- Joins a servo motor to a greased reducer and closes the space between them.
- All positions are ahead of the motor's mounting face, on the common axis.
- Motor: pilot 49.97 mm, 3 mm long; four M5 screws on a 70 mm circle at 45°, reaching 8 mm in.
- Reducer case: its face lies 18 mm ahead. An iron ring, 84.99 mm across, stands 4 mm out of it toward the motor.
- Sixteen M5 screws on a 96 mm circle, the first at 0°, pass right through and clamp it; their heads seat in the plane of the datum.
- A coupling inside, 32 mm across, turns up to 10 mm ahead of the datum. It tolerates 0.2 mm of offset.
- A rail stands 53 mm from the axis at 0°.
- Torque from the motor: 3.1 N m. Grease must stay in and dust out.
- Every gram counts; 3,000 a year.

With only 3.1 N m and the screws' clamping force to carry, weight decides the material. In 6061-T6 the piece weighs about 0.26 kg; steel would be near 0.74 kg. It is turned, and both pilots are bored in one chucking, so motor and reducer line up well inside the 0.2 mm that the coupling allows.

The motor's pilot enters a 50 mm bore, 6 mm long. Ahead of it the bore opens to 60 mm, which leaves room for coupling and grease. The reducer's ring enters an 85 mm recess 4.2 mm deep; the spare 0.2 mm makes sure that the case's face seats first.

Each end has a gland, 1.4 by 0.75 mm, for an O-ring with 1 mm cord. The four M5 motor threads are blind, with nearly 2 mm of metal below the drill point, so grease can't creep along them. The 107 mm outside has a flat 50 mm from the axis for the rail. Black anodising protects it.

The model, in OpenSCAD:

```openscad
// Adapter. The motor's mounting face is z = 0, ahead of it is -z, and 0° is +x.

$fn = 96;
eps = 0.01;

// lead-in chamfer, edge break, radius in a shoulder (negative: round)
LEAD = 0.5;
EDGE = 0.3;
ROOT = -0.5;

// M5
SCREW = 5;
PITCH = 0.8;
TAP_DRILL = 4.2;
CLEAR = 5.5;
POINT = 140;  // drill point
RUN_OUT = 2;  // pitches of drilled hole under a thread

GLAND_W = 1.4;
GLAND_H = 0.75;
FLANGE_D = 107;
FLANGE_FLAT = 50;
FLANGE_PCD = 96;
ADAPTER_L = 18;
RING_SEAT = 6;
MOTOR_THREAD = 9.5;
GREASE_D = 60;
ADAPTER_LAND = 6;
RING_D = 85;
RING_W = 10;
MOTOR_PCD = 70;
MOTOR_PILOT = 50;
ADAPTER_RECESS = RING_W - RING_SEAT + 0.2;

// Corners as [r, z, size]; size 0 is sharp
ADAPTER_OUTSIDE = [
    [FLANGE_D / 2, -ADAPTER_L, EDGE],
    [FLANGE_D / 2, 0, LEAD]
];
ADAPTER_INSIDE = [
    [MOTOR_PILOT / 2 + GLAND_W, 0, 0],
    [MOTOR_PILOT / 2 + GLAND_W, -GLAND_H, 0],
    [MOTOR_PILOT / 2, -GLAND_H, 0.2],
    [MOTOR_PILOT / 2, -ADAPTER_LAND, EDGE],
    [GREASE_D / 2, -ADAPTER_LAND, ROOT],
    [GREASE_D / 2, ADAPTER_RECESS - ADAPTER_L, LEAD],
    [RING_D / 2, ADAPTER_RECESS - ADAPTER_L, 0],
    [RING_D / 2, GLAND_H - ADAPTER_L, EDGE],
    [RING_D / 2 + GLAND_W, GLAND_H - ADAPTER_L, 0],
    [RING_D / 2 + GLAND_W, -ADAPTER_L, 0]
];

function xy(p) = [p[0], p[1]];
function toward(a, b) = (xy(b) - xy(a)) / norm(xy(b) - xy(a));

// One square corner: sharp, chamfered or rounded
function corner(p, back, on) =
    p[2] == 0 ? [xy(p)] :
    p[2] > 0 ? [xy(p) + back * p[2], xy(p) + on * p[2]] :
    [for (a = [0 : 7.5 : 90])
        xy(p) - p[2] * (back * (1 - sin(a)) + on * (1 - cos(a)))];

// A closed outline with its corners chamfered or rounded
function eased(points) =
    let (n = len(points))
    [for (i = [0 : n - 1])
        let (p = points[i])
        for (q = corner(p, toward(p, points[(i + n - 1) % n]), toward(p, points[(i + 1) % n])))
            q];

module circle_of(d, count, start = 0) {
    for (k = [0 : count - 1])
        rotate([0, 0, start + 360 * k / count])
            translate([d / 2, 0, 0])
                children();
}

// A blind thread with its drilled run-out, from z = 0 down
module tapped_hole(size, depth) {
    core = TAP_DRILL / 2;
    bottom = -depth - RUN_OUT * PITCH;
    rotate_extrude()
        polygon([
            [0, eps], [size / 2, eps], [size / 2, -depth], [core, -depth],
            [core, bottom], [0, bottom - core / tan(POINT / 2)]
        ]);
}

module clearance_hole() {
    translate([0, 0, -ADAPTER_L - 1])
        cylinder(d = CLEAR, h = ADAPTER_L + 2);
}

module adapter() {
    difference() {
        rotate_extrude($fn = 360)
            polygon(eased(concat(ADAPTER_OUTSIDE, ADAPTER_INSIDE)));

        // Mount holes
        circle_of(FLANGE_PCD, 8) clearance_hole();

        // Adapter holes
        circle_of(FLANGE_PCD, 8, 22.5) clearance_hole();

        // Motor holes
        circle_of(MOTOR_PCD, 4, 45) tapped_hole(SCREW, MOTOR_THREAD);

        // Flat
        translate([FLANGE_FLAT, -FLANGE_D / 2, -ADAPTER_L - 1])
            cube([FLANGE_D / 2, FLANGE_D, ADAPTER_L + 2]);
    }
}

adapter();
```
